Please draw the sheet for a servo motor's stator stack. The stack is 56 mm long, and we need 6,000 stacks a year.

All sizes are from the motor's axis. The rotor is 27.7 mm over its wrap, has eight poles and runs at 7,000 rpm. Run-out and tolerances take up to 0.3 mm of the gap. Outside, the stack is shrunk into an aluminium housing with a 50 H7 bore, which must hold 2.8 N m when hot. After that, epoxy resin fills the voids in the slots and round the end windings, and bonds to the housing on a band 4.2 mm long in its 49 mm bore in front of the stack.

The winding has twelve coils, one to a tooth, each of 66 turns of wire 0.41 mm over the enamel. A needle 1.2 mm wide lays them from the bore. A 0.2 mm film will insulate each slot and needs a ledge to hold it in at the mouth. It goes in before the winding, and its lips overhang the tooth tips and leave the needle a lane of 1.4 mm.

The plastic end pieces locate on the stack with three 1.2 mm studs at radius 23.6 mm, on the middle lines of three teeth, 120° apart.

Eight poles at 7,000 rpm reverse the iron at 467 Hz, so thin, insulated sheets are needed. M400-50A at 0.5 mm takes 112 sheets; 0.35 mm would lose less but take 160. A progressive die stamps each sheet in one piece.

The bore is 28.6 mm, which gives a gap of 0.45 mm and keeps 0.15 mm after tolerances. The outside is 50.08 mm for a shrink fit of 0.055 to 0.08 mm in the H7 bore. At 120 °C the aluminium has grown about 0.055 mm more than the steel, so in the widest bore no grip is left. The resin then holds the stack: 2.8 N m is about 12 N on each slot and a shear of 0.2 MPa on the band in the housing, which is little for epoxy.

The teeth are 3.4 mm wide with parallel sides, so they carry the same flux density along their length and leave the rest to copper. Slots run from radius 15.1 to 22.4 mm. The yoke behind them is at least 2.3 mm; with the fluxes of neighbouring teeth 120° apart, it needs 3.4 / √3 = 2.0 mm.

Slot mouths are 1.8 mm. The film's lips narrow them to 1.4 mm, which passes the needle with 0.1 mm a side, and the tooth tips make the ledge for the film. Three 1.3 mm holes take the studs.

CAD program (CadQuery, mm):

```python
"""Stator lamination."""

from math import cos, radians, tan
import cadquery as cq

STATOR_D = 50
SLOTS = 12
SHEET_T = 0.5
STATOR_BORE, STATOR_GRIP = 28.6, 0.08
TOOTH_W, SLOT_FROM, SLOT_TO, SLOT_MOUTH, SLOT_R, TIP_R = 3.4, 15.1, 22.4, 1.8, 0.6, 0.4
STUDS = 3
STUD_R = 23.6
STUD_HOLE = 1.3
PITCH = 360 / SLOTS


def lean(height, draft):
    return height * tan(radians(draft))


def rounded_prism(corners, height):
    """A prism on the xy plane through corners of x, y and radius."""
    prism = cq.Workplane("XY").polyline([c[:2] for c in corners]).close().extrude(height)
    for x, y, radius in corners:
        prism = prism.edges(cq.selectors.NearestToPointSelector((x, y, height / 2))).fillet(radius)
    return prism


def slot_half_width(along, inset=0.0):
    """Half the width of a slot between parallel-sided teeth, that far out along its middle."""
    return lean(along, PITCH / 2) - (TOOTH_W / 2 + inset) / cos(radians(PITCH / 2))


def both_sides(side):
    """An outline from its corners on the side of +y."""
    return [(x, -y, *radius) for x, y, *radius in side] + side[::-1]


def slot_corners():
    """A slot along +x with its mouth, as x, y and corner radius."""
    side = [
        (STATOR_BORE / 2 - 1, SLOT_MOUTH / 2, 0.3),
        (SLOT_FROM, SLOT_MOUTH / 2, 0.25),
        (SLOT_FROM, slot_half_width(SLOT_FROM), TIP_R),
        (SLOT_TO, slot_half_width(SLOT_TO), SLOT_R),
    ]
    return both_sides(side)


sheet = (
    cq.Workplane("XY")
    .circle((STATOR_D + STATOR_GRIP) / 2)
    .circle(STATOR_BORE / 2)
    .polarArray(STUD_R, 0, 360, STUDS)  # for the stacking fixture's pins, then for the insulators' studs
    .circle(STUD_HOLE / 2)
    .extrude(SHEET_T)
)

slot = rounded_prism(slot_corners(), SHEET_T)
for k in range(SLOTS):
    sheet = sheet.cut(slot.rotate((0, 0, 0), (0, 0, 1), PITCH * (k + 0.5)))

result = sheet
```
